This wall divides a printer's working space from the cable duct behind it. Positions are (across from the centre line, up from the floor), in mm. The frame is 490 wide and its top is at 198.5; two side rails pass through the upper corners, outward from 210 and upward from 163.5. M3 screws enter the rear posts at (±227.5, 35.5) and (±227.5, 105.5). A bracket for the bed's rods is bolted through the wall into a rail with M4 at (0 and ±110, 162.5). A filament guide needs two M3 threads at (150, 106) and (191, 123).

Leads with their plugs on, up to 15 across, pass at (±177, 136.5) and (-199, 131.5), and a feed tube at (126, 113). A 6 mm bed cable must be gripped at (-127, 90.5). The wall has to be earthed at (85, 15.5). Make 120 a year.

Nothing here asks for thickness: the rod bracket's M4 screws run on into the rail, so the sheet is only clamped between them. I take 1.5 mm aluminium 5052, laser-cut flat and powder-coated.

The upper corners are notched 0.5 mm clear of the side rails. Sheet this thin can't hold an M3 thread, so the guide gets two 4.2 mm holes for clinch nuts, and its screws go in from the working side.

The plugs decide the cable holes. They are 16 mm, and split grommets go in after the leads have passed. The two at the left lie 22.6 mm apart, which leaves 6.6 mm of metal between them. The bed cable moves, so it has a 12.7 mm hole for a standard strain relief bush. Powder coat insulates, so a 4 mm hole takes a pressed stud for the earth wire.

The model, in FreeCAD:

```python
"""Rear wall, seen from the working side. Heights here count from under the printer's feet, which puts the floor at 44.5."""

import math
import FreeCAD as App
import Part
from FreeCAD import Vector

SIDES = (-1, 1)
CLEAR = {2: 2.4, 3: 3.4, 4: 4.5, 5: 5.5, 6: 6.6}
PEM_HOLE, STUD_HOLE = 4.2, 4  # M3 clinch nuts and standoffs; M4 clinch studs
FRAME_W = 490
PROFILE = 35
SHEET = 1.5
FOOT_H = 6.5
FRAME_Z = FOOT_H + SHEET
FRAME_TOP = 243
OUTER_X = FRAME_W / 2
INNER_X, POST_X = OUTER_X - PROFILE, OUTER_X - PROFILE / 2
REAR_RAIL_Z = 207
FLOOR_Z = FRAME_Z + PROFILE + SHEET
WALL_SCREW_Z = (80, 150)
GROMMET_HOLE = 16
CORD_HOLE = 12.7
TUBE_X = 126
BED_WAY, BRIDGE_WAY, TUBE_WAY, MOTOR_WAY_Z = (-127, 135), (-199, 176), (TUBE_X, 157.5), 181
BOND_AT = (85, 432)
WALL_BOND = (BOND_AT[0], 60)
Y_BELT_X = 177
Z_TOP_SCREW_X = (-110, 0, 110)
GUIDE_AT = (TUBE_X, 141)
GUIDE_TILT = 22
GUIDE_SCREWS = (26, 70)


def circles(points, d):
    return [Part.makeCylinder(d / 2, SHEET + 2, Vector(x, y, -1)) for x, y in points]


def rectangle(x0, x1, y0, y1, r):
    box = Part.makeBox(abs(x1 - x0), abs(y1 - y0), SHEET + 2, Vector(min(x0, x1), min(y0, y1), -1))
    return box.makeFillet(r, [e for e in box.Edges if e.BoundBox.ZLength > SHEET])


def shifted(points, by):
    return [(x + by[0], y + by[1]) for x, y in points]


WALL_SCREWS = [(s * POST_X, z) for s in SIDES for z in WALL_SCREW_Z]
GUIDE_HOLES = shifted([(l * math.cos(math.radians(GUIDE_TILT)), l * math.sin(math.radians(GUIDE_TILT))) for l in GUIDE_SCREWS], GUIDE_AT)
WALL_WAYS = [(s * Y_BELT_X, MOTOR_WAY_Z) for s in SIDES] + [BRIDGE_WAY, TUBE_WAY]

part = Part.makeBox(FRAME_W, FRAME_TOP - FLOOR_Z, SHEET, Vector(-OUTER_X, FLOOR_Z, 0))
cuts = []
for s in SIDES:
    cuts.append(rectangle(s * (INNER_X - 0.5), s * (OUTER_X + 2), FRAME_TOP - PROFILE - 0.5, FRAME_TOP + 2, 1))
cuts += circles(WALL_SCREWS, CLEAR[3])
cuts += circles([(x, REAR_RAIL_Z) for x in Z_TOP_SCREW_X], CLEAR[4])
cuts += circles(GUIDE_HOLES, PEM_HOLE)
cuts += circles(WALL_WAYS, GROMMET_HOLE)
cuts += circles([BED_WAY], CORD_HOLE)
cuts += circles([WALL_BOND], STUD_HOLE)

result = part.cut(cuts)
Part.show(result)
```
